In the rear box of a 24 V mower, the switchgear needs a carrier behind the batteries, whose rear faces must keep 6.5 mm of air. Positions are from the centreline and the box's floor, in mm. Units on two M4 studs, one above the other: motor controllers at ±216/88.5, studs 128 apart; contactor 74/124.5, 60 apart; solenoid 136/124.5, 56; rectifier 112/48.5, 64; earth post 40/40.5, 44; fuse −22/40.5, 44. A circuit board, centred at −106/88.5, has six screws in two columns 110 apart, spaced 65. A cable duct of 70 mm passes at 0/111.5. In the gap to the batteries two upright foam strips, 150 × 30, are squeezed at ±176/82.5. Floor holes for M5 lie at 0 and ±200, 27 behind the batteries. The fans' screws leave 526 mm of width. The machine shakes, and the carrier must lift out complete. 300 a year.

All units face the rear, where the open box gives access, so an upright sheet with a foot does the job. I laser-cut it from 3 mm DC01 and fold it once. The thickness gives pressed-in studs a grip and keeps the sheet steady under the controllers' weight. The foot stands on a floor of only 1.5 mm, so against shaking the two foam strips, stuck to the sheet's front, prop it on the batteries.

It is 524 mm wide, which takes both controllers and just passes between the fans' screws. It stands about 165 high.

The foot points rearward, away from the batteries, and has holes for three M5 clinch nuts. The screws come up through the floor, so the panel lifts out with its units once these screws and the outgoing leads are undone.

Fourteen 4 mm holes take the switchgear's studs and six of 4.2 the board's standoffs. The laser cuts them along with the outline, so they need no jig. I gauge them on the first sheet, since pressed-in studs allow a hole only 0.08 mm over size. Behind the board is a window of 86 × 106 mm, and the 70 mm duct hole lets the heavy cables through.

The part in build123d (millimetres):

```python
"""Gear panel. Stands behind the batteries and carries the switchgear.

x runs from the centreline, plus to the right as seen from the machine's front; y runs rearward, with the batteries' rear faces at 443;
z runs up from the ground, with the top of the box's floor at 273.5.
"""

import math
from build123d import *

SIDES = (-1, 1)
RAIL_REAR = 358
SHEET = 1.5
BOX_FLOOR = 272
BATTERY = (181, 77, 167)
BATTERY_AT = (140.5, 404.5)
PAD_ROOM = 6.5
PANEL_T, PANEL_X, PANEL_TOP, PANEL_FOOT, PANEL_BOLTS = 3, 262, 438, 470, (-200, 0, 200)
PANEL_Y = BATTERY_AT[1] + BATTERY[1] / 2 + PAD_ROOM + PANEL_T
CLINCH_HOLE = 6.4  # for an M5 clinch nut
DUCT_Z = 385
DUCT_HOLE = 70
BOARD_AT = (-106, 362)
BOARD_HOLES = (110, 130)
STANDOFF_D = 4.2
CONTROLLERS, CONTACTOR, SOLENOID = [(s * 216, 362, 128) for s in SIDES], (74, 398, 60), (136, 398, 56)
RECTIFIER, EARTH_POST, BOARD_FUSE = (112, 322, 64), (40, 314, 44), (-22, 314, 44)


def polar(centre, radius, degrees):
    return (centre[0] + radius * math.cos(math.radians(degrees)), centre[1] + radius * math.sin(math.radians(degrees)))


def heading(a, b):
    return math.degrees(math.atan2(b[1] - a[1], b[0] - a[0]))


def outline(*corners):
    """A polygon; a corner given with a third number is rounded to that radius."""
    with BuildSketch() as sketch:
        Polygon(*[c[:2] for c in corners], align=None)
        for c in corners:
            if len(c) == 3:
                fillet(sketch.vertices().sort_by_distance((c[0], c[1], 0))[0], c[2])
    return sketch.sketch


def beside(points, distance):
    """The polyline that runs at a distance to the left of the given one."""
    ways = [heading(a, b) for a, b in zip(points, points[1:])]
    turns = [(b - a + 180) % 360 - 180 for a, b in zip(ways, ways[1:])]
    inner = [polar(p, distance / math.cos(math.radians(t / 2)), w + t / 2 + 90) for p, w, t in zip(points[1:], ways, turns)]
    return [polar(points[0], distance, ways[0] + 90), *inner, polar(points[-1], distance, ways[-1] + 90)], turns


def folded(points, thickness, radius=None):
    """The section of a bent sheet: one face follows the points, the metal lies to their left."""
    radius = radius or thickness
    other, turns = beside(points, thickness)
    near = [(*p, radius + thickness * (t > 0)) for p, t in zip(points[1:], turns)]
    far = [(*p, radius + thickness * (t < 0)) for p, t in zip(other[1:], turns)]
    return outline(points[0], *near, points[-1], other[-1], *far[::-1], other[0])


SWITCHGEAR = [*CONTROLLERS, CONTACTOR, SOLENOID, RECTIFIER, EARTH_POST, BOARD_FUSE]
PANEL_STUDS = [(x, z + s * apart / 2) for x, z, apart in SWITCHGEAR for s in SIDES]
BOARD_SCREWS = [(u * BOARD_HOLES[0] / 2, v * BOARD_HOLES[1] / 2) for u in SIDES for v in (-1, 0, 1)]
BOARD_POSTS = [(BOARD_AT[0] + u, BOARD_AT[1] + v) for u, v in BOARD_SCREWS]
BOX_IN = (RAIL_REAR + SHEET, BOX_FLOOR + SHEET)

with BuildPart() as part:
    with BuildSketch(Plane.YZ):
        add(folded([(PANEL_Y - PANEL_T, PANEL_TOP), (PANEL_Y - PANEL_T, BOX_IN[1]), (PANEL_FOOT + 10, BOX_IN[1])], PANEL_T))
    extrude(amount=PANEL_X, both=True)
    with BuildSketch(Plane.XZ.offset(-PANEL_Y)):
        with Locations((0, DUCT_Z)):
            Circle(DUCT_HOLE / 2)
        with Locations(PANEL_STUDS):
            Circle(4 / 2)
        with Locations(BOARD_POSTS):
            Circle(STANDOFF_D / 2)
        with Locations(BOARD_AT):
            RectangleRounded(BOARD_HOLES[0] - 24, BOARD_HOLES[1] - 24, 10)
    extrude(amount=PANEL_T, mode=Mode.SUBTRACT)
    with Locations([(x, PANEL_FOOT, BOX_IN[1] + PANEL_T) for x in PANEL_BOLTS]):
        Hole(CLINCH_HOLE / 2, PANEL_T)

result = part.part
```
